- Protects a painted aluminium flange from the cam of a hand latch, which is opened and shut several times a day.
- Datum: the axis of the latch's 6 mm rod, which passes square through the flange and swings out of it to one side.
- The cam is 20 mm wide, centred on the rod and forked round it. It presses with 630 N when shut and about 725 N as it passes dead centre, and slides as it turns.
- Flange: M3 threads 14 mm above and below the rod, for button-head screws 5.7 mm across. A lip stands 7.6 mm from the axis on the open side; a round collar begins 16.5 mm away on the other.
- The flange's face is 37.5 mm high.
- Alkaline spray with chalk in it.
- 12,000 a year.

Sliding under load, with chalk about, would soon cut through paint into soft aluminium, so the cam needs a harder face that doesn't rust. I use 304 stainless strip, 1.5 mm thick. One stroke of a compound die pierces and blanks it, which suits 12,000 a year.

The rod has to swing out sideways, so the plate is a fork: its slot is 7 mm wide and open toward the lip. The cam bears on both prongs, over 13 mm of its width, at about 48 N per millimetre when shut and 56 as it passes dead centre.

The plate is 37 mm long and 17 mm wide. It ends 0.1 mm from the lip, which also keeps it from turning. Two 3.4 mm holes take the screws, whose heads stay 1 mm clear of the cam. The slot's inner corners have a 3 mm radius, so the punch has no sharp corners to chip there.

The model, in CadQuery:

```python
"""Wear plate. The origin lies on the rod's axis, at the flange's face; y runs up, and z along the rod toward the cam."""

import cadquery as cq

CLEARANCE_HOLE = {3: 3.4, 4: 4.5, 5: 5.5, 6: 6.6, 8: 8.2}
WEAR_PLATE, WEAR_SCREW, ROD_SLOT = (15, 37, 1.5), 14, 7


def wear_plate_edge():
    """Corners and their radii; the rod's slot opens toward -x."""
    x, y, slot = WEAR_PLATE[0] / 2, WEAR_PLATE[1] / 2, ROD_SLOT / 2
    half = [(slot, slot, 3), (-x, slot, 1), (-x, y, 2), (x + 2, y, 2)]
    return [*half, *((a, -b, r) for a, b, r in reversed(half))]


plate = (
    cq.Workplane("XY")
    .polyline([corner[:2] for corner in reversed(wear_plate_edge())])
    .close()
    .extrude(WEAR_PLATE[2])
)
for x, y, r in wear_plate_edge():
    plate = plate.edges(cq.selectors.NearestToPointSelector((x, y, WEAR_PLATE[2] / 2))).fillet(r)

result = (
    plate.faces(">Z")
    .workplane(origin=(0, 0, 0))
    .pushPoints([(0, WEAR_SCREW), (0, -WEAR_SCREW)])
    .hole(CLEARANCE_HOLE[3])
)
```
